A battery cabinet's flat steel front, about 7 kg, must be held with no screw in its face. Two pieces on its inner side do that, one at the left and one at the right; 4,000 a year. One design should serve both.

Datum: the front's inner face (depth 0) and its middle height.

- The cabinet's side is 1.5 mm sheet and may stand up to 2 mm too far in. The piece goes just inside it.
- M4 screws come through the side at depth 22, heights ±115 and ±345. Nobody can reach a nut behind.
- A 4 mm pin sticks 6.5 mm inward from the side, at depth 16, height +366. The front should hang on it while the fitter sets the screws, and not slip off forward.
- A rib inside begins at depth 45. The side is straight up to ±386.

It is an angle of 1.5 mm DC01, 760 mm long, laser cut and folded. Its 18 mm foot is spot welded to the front, so nothing pierces the face. Its leg runs back along the cabinet's side with 0.3 mm of play.

The last 8 mm of the leg turn inward by 2.5 mm. As the front goes on, this slope pushes out a side that stands too narrow. The tip ends at depth 40, clear of the rib.

Clinch nuts in 5.4 mm holes take the four screws.

A hook is cut into the leg for the pin. Its sloped nose rides up the pin and drops 1.5 mm behind it, so the front must be lifted to come off. Each pin carries about 7 × 9.81 / 2 = 34 N. The hook is repeated at the other end, so the same piece, turned over, fits the other side.

CAD program (build123d, mm):

```python
"""Cover bracket. The leg lies against the shell's side; its turned-in tip spreads a side that stands too narrow."""

from build123d import *

DEPTH = 260
SHEET = 1.5
CLINCH = {4: (5.4, 7.9, 2), 6: (8.7, 11, 4)}  # clinch nut: hole, body, height
FRONT_Y = SHEET - DEPTH / 2
BRACKET_L = 760
BRACKET_FOOT = 18
BRACKET_LEG = 32
BRACKET_LEAD = (2.5, 8)
HOOK_PIN, HOOK_AT, HOOK_DROP = (4, 8), (16, 366), 1.5  # the front hangs on two pins, just forward of the line of its screws
COVER_SCREW_Y, COVER_SCREW_Z = FRONT_Y + 22, (-345, -115, 115, 345)


def folded(points, t, r=None):
    """Section of a folded sheet: the metal lies left of the line through the points; r is the inside radius."""
    corners = [Vector(p) for p in points]
    with BuildSketch() as section:
        with BuildLine():
            Polyline(corners)
            offset(amount=t, side=Side.LEFT, kind=Kind.INTERSECTION)
        make_face()
        for a, b, c in zip(corners, corners[1:], corners[2:]):
            outside = (b - a).cross(c - b).Z > 0
            near, far = section.vertices().sort_by_distance(b)[:2]
            for vertex, more in ((near, outside), (far, not outside)):
                fillet(section.vertices().sort_by_distance(vertex)[0], (r or t) + t * more)
    return section.sketch


with BuildPart() as bracket:
    with BuildSketch():
        add(folded([(-BRACKET_FOOT, 0), (0, 0), (0, BRACKET_LEG), (-BRACKET_LEAD[0], BRACKET_LEG + BRACKET_LEAD[1])], SHEET))
    extrude(amount=BRACKET_L / 2, both=True)
    with Locations(Plane.YZ), Locations([(COVER_SCREW_Y - FRONT_Y, z) for z in COVER_SCREW_Z]):
        Hole(CLINCH[4][0] / 2)
    with BuildSketch(Plane.YZ):  # a hook at each end: its nose rides up the pin, and drops behind it
        with Locations(HOOK_AT), Locations((0, HOOK_PIN[0] / 2)):
            Polygon((-2.5, -10), (30, -10), (30, 20), (12, 20), (12, 3), (4, -HOOK_DROP), (2.5, -HOOK_DROP), (2.5, 0), (-2.5, 0), align=None)
        mirror(about=Plane.XZ)
    extrude(amount=BRACKET_FOOT, both=True, mode=Mode.SUBTRACT)

result = bracket.part
```
